At the robot's elbow the forearm swings between the two ears of a fork. You are designing the fixed shaft it swings on. Measure from the fork's centre plane.

Each ear runs from 98 to 140 mm. In it sits a sleeve that fits over the shaft's end; its floor will be made to suit your length. The forearm turns on two taper roller bearings with a 55 mm bore, centred at 72.5 mm each side. The sleeves press on their inner rings through shims, and the shaft must tie both sleeves together: a balancer pulls on one ear with up to 16 kN, and the bearings' setting must not change.

The forearm loads the shaft with about 23 kN at rest and 70 kN at peak, shared by both bearings. We need 300 a year.

At peak each bearing brings 35 kN, about 40 mm from the middle of its support: 35,000 × 40 / (π × 55³ / 32) = 86 MPa. Tempered 42CrMo4 carries that easily, and its bar needs no heat treatment afterwards.

The shaft is a plain cylinder, 55 mm across and 252 long, cut from bar and ground over its whole length. Without shoulders, shims and inner rings slide along it, and the setting comes from the shims alone. It ends 14 mm inside the ears' outer faces, which leaves room for the sleeves' floors and screw heads.

Three M10 threads in each end, on a 30 mm circle, pull the sleeves hard against the shaft. They are 23 mm deep. Their drill ends 98.5 mm from the centre, so the shaft is solid where it leaves the ears. Both ends are chamfered by 1 mm.

CAD program (CadQuery, mm):

```python
"""Elbow shaft."""

import cadquery as cq

PITCH = {10: 1.5}
TAP_DRILL = {10: 8.5}
ELBOW_BEARING_BORE = 55
FORK_OUTER = 140

ELBOW_SHAFT_HALF = FORK_OUTER - 14
TAP, TAP_DEPTH = 10, 23
DRILLED_DEPTH = TAP_DEPTH + 3 * PITCH[TAP]

result = (
    cq.Workplane("XY")
    .circle(ELBOW_BEARING_BORE / 2)
    .extrude(ELBOW_SHAFT_HALF, both=True)
    .edges("%CIRCLE")
    .chamfer(1)
)

# three tapped holes in each end
for end in (">Z", "<Z"):
    result = (
        result.faces(end)
        .workplane(origin=(0, 0, 0))
        .polarArray(15, 30, 360, 3)
        .cboreHole(TAP_DRILL[TAP], TAP, TAP_DEPTH, DRILLED_DEPTH)
    )
```
